- Closes a head magnifier behind the head: it is peeled off, drawn snug and pressed down again by feel.
- Datum: the 6 mm rivet shoulder on which it swivels.
- Neighbours at the rivet have rounded ends of 10.5 mm radius and leave a 1.5 mm gap.
- A loop tape, 20 x 130 mm, is sewn to the inner face and ends 216 mm from the rivet.
- It lands on a hook tape, also 20 mm wide, on a strap 36 mm wide.
- Pull: up to 20 N. It is bent sharply each time it is peeled.
- Annual quantity 100,000.

Repeated peeling needs a sheet that bends sharply and recovers. Plasticised vinyl, 1.5 mm thick, does that, takes a seam, and comes off a steel-rule die ready to sew.

I keep one width, 21 mm, from end to end. It equals the rounded ends at the rivet, so nothing juts out there, and it leaves 0.5 mm beside the loop tape on each edge. That is little, and the tape must be laid straight.

The strap ends 220 mm from the rivet, 4 mm past the tape, and its tip has 6 mm corners. At the rivet a half round of 10.5 mm radius surrounds a 6.3 mm hole. The 14.7 mm of vinyl beside the hole carries 20 N at 0.9 MPa.

The part in OpenSCAD (millimetres):

```openscad
// Outer strap.

$fn = 96;

EAR_X = 84;
EAR_T = 3;
EAR_R = 10.5;
PIVOT_HOLE = 6.3;
STRIP_T = 1.5;
LEAD = EAR_R;
SIDE_ANGLE = 40;
FLAT = 2;
STRAP_X = EAR_X - EAR_T - STRIP_T;
STRAP_R = 30;
OUTER_W = 2 * EAR_R;
OUTER_L = 220;
OUTER_TIP = 6;
TAPE_T = 1;
LAYERS = STRIP_T + 2 * TAPE_T;  // from the inner face of one strap to that of the other
eps = 0.01;

function sum(v, i = 0) = i < len(v) ? v[i] + sum(v, i + 1) : 0;

// Inside radius and angle of the three arcs that cross span, moved outward by offset.
// An end arc tighter than the side arc falls short of it.
function arcs(span, side, end, offset = 0) =
    let (
        a = SIDE_ANGLE,
        wide = (span / 2 - side * (1 - cos(a)) - FLAT * sin(a)) / cos(a)
    )
    [[side + offset, a], [wide + offset, 180 - 2 * a], [end + offset, a]];

OUTER_ARCS = arcs(2 * STRAP_X - LAYERS, STRAP_R, STRAP_R, LAYERS);

// Points along the arcs from bend i on, the first of them starting at x, y
function bend_points(bends, out, x, y, heading = 0, i = 0) =
    i == len(bends) ? [] :
    let (
        r = bends[i][0] + out,
        angle = bends[i][1],
        cx = x - r * cos(heading),
        cy = y - r * sin(heading),
        end = heading + angle
    )
    concat(
        [for (k = [0:$fn]) let (t = heading + angle * k / $fn) [cx + r * cos(t), cy + r * sin(t)]],
        bend_points(
            bends, out,
            cx + r * cos(end) - FLAT * sin(end),
            cy + r * sin(end) + FLAT * cos(end),
            end, i + 1
        )
    );

// Points along a face of the strip, out from its inner face: the rivet, then each arc
function strip_face(bends, out) = concat([[out, 0]], bend_points(bends, out, out, LEAD));

// A strip on edge, its length measured from the rivet along its middle.
// Its inner face leaves the origin along +y and curves toward -x.
// The corners of its free end are rounded to radius tip.
module strip(bends, thick, width, length, tip) {
    // The strip ends within the last arc
    full = [for (i = [0:len(bends) - 2]) bends[i]];
    rest = length - LEAD - sum([for (b = full) (b[0] + thick / 2) * b[1] * PI / 180 + FLAT]);
    last_r = bends[len(bends) - 1][0];
    trimmed = concat(full, [[last_r, rest / (last_r + thick / 2) * 180 / PI]]);
    heading = sum([for (b = trimmed) b[1]]);

    inner = strip_face(trimmed, 0);
    outer = strip_face(trimmed, thick);
    last = len(inner) - 1;

    difference() {
        linear_extrude(height = width, center = true)
            polygon(concat(outer, [for (i = [last:-1:0]) inner[i]]));

        translate([inner[last][0], inner[last][1], 0])
            rotate([0, 0, heading])
                translate([-thick, 0, 0])
                    rotate([90, 0, 90])
                        linear_extrude(height = 3 * thick)
                            for (side = [0, 1])
                                mirror([0, side])
                                    translate([-tip, width / 2 - tip])
                                        difference() {
                                            square(tip + eps);
                                            circle(r = tip);
                                        }
    }
}

difference() {
    union() {
        // The free end, with its corners rounded
        strip(OUTER_ARCS, STRIP_T, OUTER_W, OUTER_L, OUTER_TIP);

        // The rivet end, rounded and pierced
        rotate([0, 90, 0])
            cylinder(r = EAR_R, h = STRIP_T);
    }
    translate([-eps, 0, 0])
        rotate([0, 90, 0])
            cylinder(d = PIVOT_HOLE, h = STRIP_T + 2 * eps);
}
```
